A small suction impeller needs its open side closed. On the fan's axis, with z measured from the glass that the robot's pads stand on, its nine blades end on a cone that runs from z 39 at radius 13.5 to z 42 at radius 37, once the weld ribs on their edges have melted. Each blade carries a peg 1.6 mm across at radius 25, standing 1.2 mm proud of the cone; the first is at -26.9°, the rest every 40°. The impeller is glass-filled nylon 6 and the two are joined for good.

A fixed air funnel, 25.4 mm across outside, comes up through the eye to z 38.3. A fixed deck lies at z 35.5. The assembly turns at 22,000 rpm and is balanced on its motor afterwards, so there must be somewhere to remove material. Quantity: 50,000 a year.

The rim runs at 2,304 rad/s x 0.037 m = 85 m/s. A free ring at that speed carries density times speed squared, 1,360 x 85² = 10 MPa, which is modest for glass-filled nylon. The same material as the impeller also lets the two be welded by ultrasound.

I make it a cone 1.5 mm thick, its inner face lying on the blades. Nine 1.7 mm holes drop over the pegs and centre it for welding. The pegs end 0.3 mm inside the outer face, so nothing sticks out.

At the eye a short neck, 27 mm in bore, reaches down to z 36.5. It overlaps the funnel by 1.8 mm with 0.8 mm radial gap, a short throttle, 2.25 times as long as it is wide, which slows air that wants to run back but doesn't seal it off, and stays 1 mm off the deck. The plain outer rim is where balancing trims it. Injection moulding suits it, with the parting along the cone.

The part in CadQuery (millimetres):

```python
"""Impeller shroud."""

import cadquery as cq

IMPELLER_R = 37
EYE_R = 13.5
IMPELLER_T = 1.5
SHROUD_Z, SHROUD_EYE_Z, SHROUD_RIM_Z = 36.5, 39, 42
BLADES = 9
BLADE_SWEEP = 55
BLADE_PEG_R, BLADE_PEG_D = 25, 1.6


def blade_angle(r):
    """Backward-swept blades: the angle of the middle line at radius r."""
    return -BLADE_SWEEP * (r - EYE_R) / (IMPELLER_R - EYE_R)


def shroud_z(r):
    return SHROUD_EYE_Z + (SHROUD_RIM_Z - SHROUD_EYE_Z) * (r - EYE_R) / (IMPELLER_R - EYE_R)


neck = EYE_R + IMPELLER_T
shroud = (
    cq.Workplane("XZ")
    .polyline([
        (EYE_R, SHROUD_Z),
        (neck, SHROUD_Z),
        (neck + 0.1, shroud_z(neck) - IMPELLER_T),
        (IMPELLER_R, SHROUD_RIM_Z - IMPELLER_T),
        (IMPELLER_R, SHROUD_RIM_Z),
        (EYE_R + 0.05, shroud_z(EYE_R + 0.05)),
    ])
    .close()
    .revolve(360, (0, 0, 0), (0, 1, 0))
)
peg_holes = (
    cq.Workplane("XY", origin=(0, 0, SHROUD_Z))
    .polarArray(BLADE_PEG_R, blade_angle(BLADE_PEG_R), 360, BLADES)
    .circle((BLADE_PEG_D + 0.1) / 2)
    .extrude(SHROUD_RIM_Z - SHROUD_Z)
)

result = shroud.cut(peg_holes)
```
